Design the top plate of a small camera quadcopter. It closes the electronics bay and carries a battery and an action camera.

Datum: craft's centre, nose toward −y, z = 0 on the plate's underside.

- Four spacers, 4 mm across and 2.5 long, at (±15.5, ±25). They stand on a face at z = −2, and M2 screws pass through them. They are loose until clamped, so this plate must centre them.
- Two tail pillars with M2 threads at (±12, 77).
- Two nose guards, x = 10.2 to 16.2 on each side, with M2 threads at (±13.2, −71.7) and shoulders facing aft at y = −75.7.
- A camera between the guards, ahead of y = −62, tilts up to 45 degrees and needs a clear view.
- The battery's 16 mm strap passes under the plate at y = 0 and must not slide along. The action camera has a 16 mm strap of its own.
- Loads: 9 N of payload in a turn; 50 N down at the centre while strapping.
- 3,000 a year, at low cost. Every gram counts.

A flat plate does all of this, so I rout it from 2 mm phenolic laminate, about 156 mm long and 38 wide.

At the middle it narrows to 26 mm over a straight 16 mm, and the shoulders keep the battery strap in place. Slots 18 mm long can take the other strap. The nose splits into two prongs on the guards, which leaves the camera's view open. Recesses 4.2 mm wide and 0.5 deep in the underside centre the spacers.

Four chevrons save about 1.8 g (4 × 162 mm² × 2 mm), and a cross is cut out at the centre. Their corners have a radius of 0.8 mm, which a 1.5 mm cutter can follow.

The weakest section is beside the cross, where 11 mm of width remains. With 50 N at the centre, it sees 25 × 22 = 550 N mm on 11 × 2² / 6 = 7.3 mm³, or 75 MPa. The laminate bears roughly 100, so this needs a test.

The model, in CadQuery:

```python
"""Deck."""

import cadquery as cq

M2_CLEAR = 2.2
DECK_T = 2
RECESS_D, RECESS = 4.2, 0.5  # takes a spacer's end, in the underside
MID_X, MID_Y = 15.5, 25  # spacers
TAIL_X, TAIL_Y = 12, 77  # rear standoffs
NOSE_X, NOSE_Y = 13.2, -71.7  # screws of the guards
DECK_W, DECK_NECK, DECK_WAIST, DECK_NOSE, DECK_TAIL = 37.4, 34.6, 26, -75.5, 80.3
NOTCH_END, NOTCH_R = -61.5, 8
SLOT_W, SLOT_L, SLOT_X, SLOT_Y, MID_SLOT_Y = 4.6, 18, 8.5, 50.3, -45
CHEVRON_W, CHEVRON_BAND, CHEVRON_SWEEP, CHEVRON_TIPS = 21.6, 7.5, 6, (10.5, 22.5)
CROSS_W, CROSS_WAIST, WINDOW_FROM, WINDOW_TO = 15, 9, 64, 71
CORNER_R = 0.8
GUARD_W = 6
GUARD_X = NOSE_X - GUARD_W / 2


def rounded(corners):
    """A closed wire through corners (x, y, radius)."""
    face = cq.Face.makeFromWires(cq.Wire.makePolygon([cq.Vector(x, y, 0) for x, y, _ in corners], close=True))
    for x, y, r in corners:
        if r:
            corner = min(face.Vertices(), key=lambda v: (v.X - x) ** 2 + (v.Y - y) ** 2)
            face = face.fillet2D(r, [corner])
    return face.outerWire()


def both_sides(corners):
    """The corners of a left half, followed by their mirror images."""
    return corners + [(-x, y, r) for x, y, r in reversed(corners) if x]


MID_POSTS = [(sx * MID_X, sy * MID_Y) for sy in (-1, 1) for sx in (1, -1)]
STANDOFFS = [(TAIL_X, TAIL_Y), (-TAIL_X, TAIL_Y)]
NOSE_HOLES = [(NOSE_X, NOSE_Y), (-NOSE_X, NOSE_Y)]
SLOTS = [(0, MID_SLOT_Y)] + [(sx * SLOT_X, sy * SLOT_Y) for sx in (1, -1) for sy in (1, -1)]


def deck_plan():
    """The outline, followed by the openings inside it."""
    w, neck, waist, r = DECK_W / 2, DECK_NECK / 2, DECK_WAIST / 2, CORNER_R
    side = [(waist, 9, 2), (w, 13.5, 2), (w, 35, 10), (neck - 0.7, SLOT_Y, 70), (w + 0.3, 64.5, 4)]
    outline = rounded(both_sides([
        (GUARD_X, NOTCH_END, NOTCH_R), (GUARD_X, DECK_NOSE, 0.5), (GUARD_X + GUARD_W, DECK_NOSE, 0.5), (GUARD_X + GUARD_W, -70, 6),
        *[(x, -y, k) for x, y, k in reversed(side)], *side, (15, 72, 6), (15, DECK_TAIL, 3), (8, DECK_TAIL, 1), (4, 74.5, 6)]))
    chevrons = [rounded(both_sides([(0, s * tip, r), (CHEVRON_W / 2, s * (tip + CHEVRON_SWEEP), r), (CHEVRON_W / 2, s * (tip + CHEVRON_SWEEP + CHEVRON_BAND), r),
                                    (0, s * (tip + CHEVRON_BAND), r)])) for tip in CHEVRON_TIPS for s in (1, -1)]
    c = CROSS_W / 2
    cross = rounded(both_sides([(0, -3.5, r), (c, -c, r), (c, -2.5, r), (CROSS_WAIST / 2, 0, r), (c, 2.5, r), (c, c, r), (0, 3.5, r)]))
    inner, outer = SLOT_X - SLOT_W / 2, SLOT_X + SLOT_W / 2
    windows = [rounded([(s * inner, WINDOW_FROM - 0.5, r), (s * outer, WINDOW_FROM + 1.5, r), (s * outer, WINDOW_TO + 1, r), (s * inner, WINDOW_TO - 1, r)]) for s in (1, -1)]
    return [outline, *chevrons, cross, *windows]


slots = cq.Workplane("XY").pushPoints(SLOTS).rect(SLOT_W, SLOT_L).extrude(DECK_T).edges("|Z").fillet(2)
recesses = cq.Workplane("XY").pushPoints(MID_POSTS).circle(RECESS_D / 2).extrude(RECESS)

deck = (
    cq.Workplane("XY")
    .newObject(deck_plan())
    .toPending()
    .pushPoints(MID_POSTS + STANDOFFS + NOSE_HOLES)
    .circle(M2_CLEAR / 2)
    .extrude(DECK_T)
    .cut(slots)
    .cut(recesses)
)

result = deck
```
